Job: carry the turning of a humidity-sensitive spiral to a pointer, one to one, in a dry bearing. Zero is the bearing bush's rear face; plus is towards the pointer.

- Bush: 1.3 mm bore, 4.6 mm between its thrust faces; the rear face is 3 mm across. The front one is the floor of a recess, 2.3 mm across and 1.2 mm deep, in which the hub's pipe runs.
- Hub of the pointer: a 1.0 mm socket, 1.8 mm deep, in a 1.8 mm pipe. It is pushed on last, and its end is the front thrust face. Total end play: 0.2 mm.
- Spiral: strip 0.15 mm thick and 4 mm wide, from -1.2 to -5.2 mm. Its straight inner end crosses the axis, and the first bend starts 1.39 mm from the axis.
- A fixed arm lies at -8.5 mm.
- Torque is 0.5 N mm at most, so friction matters more than strength.
- The strip must never slip or slide out.
- Air at 100 °C with condensation; 30,000 a year.

The strip's end crosses the axis, so a slit through the spindle can hold it by form. I turn the spindle from C260 brass, ductile enough for the slit's prongs to be bent, and nickel plate it.

The rear is a 2.4 mm arbor, inside the strip's first bend. Its slit is sawn 0.4 mm wide; the prongs are then pinched onto the 0.15 mm strip, and their last 0.6 mm is pressed shut behind it, so it cannot slide out. The slit stops at a solid collar, 3.6 mm across and 0.6 mm thick, which joins the prongs and forms the rear thrust face.

The journal is 1.27 mm, with 0.03 mm clearance in the bore. At 4.8 mm long it is 0.2 mm longer than the bearing, and the hub pushed against its step sets the end play without gauging. The tip is 1.02 mm, a 0.02 mm press in the socket, 1.2 mm long with a small lead-in.

The model, in CadQuery:

```python
"""Spindle. The thrust shoulder is z = 0. The slit's prongs are pinched on the coil's tail and staked shut behind it."""

import math

import cadquery as cq

LEAD_IN = 0.1
HEAD_H = 1.5
SHANK_L = 4.3
BORE_D = 1.3
RECESS_L = 1.2
BEARING_L = SHANK_L + HEAD_H - RECESS_L
SOCKET_D = 1
JOURNAL_D, TIP_D = BORE_D - 0.03, SOCKET_D + 0.02  # running fit; light press fit
END_PLAY = 0.2
JOURNAL_L, TIP_L = BEARING_L + END_PLAY, 1.2
ARBOR_D, ARBOR_L, THRUST_D = 2.4, 5.7, 3.6  # the arbor's unslit end is a thrust collar
SLIT_W, SLIT_L = 0.4, 5.1  # as sawn, before it is pinched on the coil
SHUT_L = 0.6  # the prongs' ends, pressed shut behind the strip
FOIL_T, PAPER_T, STRIP_W = 0.07, 0.08, 4
STRIP_T = FOIL_T + PAPER_T
pinched = True

closing = (SLIT_W - STRIP_T) / 2 if pinched else 0
lean = cq.Vector(0, -closing, STRIP_W + SHUT_L - SLIT_L)


def prong_section(y, z):
    """A prong's outline at height z, with its flat at y."""
    half_chord = math.sqrt(ARBOR_D**2 - SLIT_W**2) / 2
    return (
        cq.Workplane("XY", origin=(0, y, z))
        .moveTo(-half_chord, 0)
        .threePointArc((0, (ARBOR_D - SLIT_W) / 2), (half_chord, 0))
        .close()
    )


root = cq.Face.makeFromWires(prong_section(SLIT_W / 2, SLIT_L - ARBOR_L).val())
strip_y = SLIT_W / 2 - closing
shut_y = strip_y - (STRIP_T / 2 if pinched else 0)

spindle = (
    cq.Workplane(obj=cq.Solid.extrudeLinear(root, lean))
    .union(prong_section(strip_y, SHUT_L + STRIP_W - ARBOR_L).extrude(-STRIP_W))
    .union(prong_section(shut_y, SHUT_L - ARBOR_L).extrude(-SHUT_L))
    .mirror("XZ", union=True)
    .union(cq.Workplane("XY").circle(THRUST_D / 2).extrude(SLIT_L - ARBOR_L))
    .union(cq.Workplane("XY").circle(JOURNAL_D / 2).extrude(JOURNAL_L))
    .union(cq.Workplane("XY").circle(TIP_D / 2).extrude(JOURNAL_L + TIP_L))
    .faces(">Z")
    .edges()
    .chamfer(LEAD_IN)
)

result = spindle
```
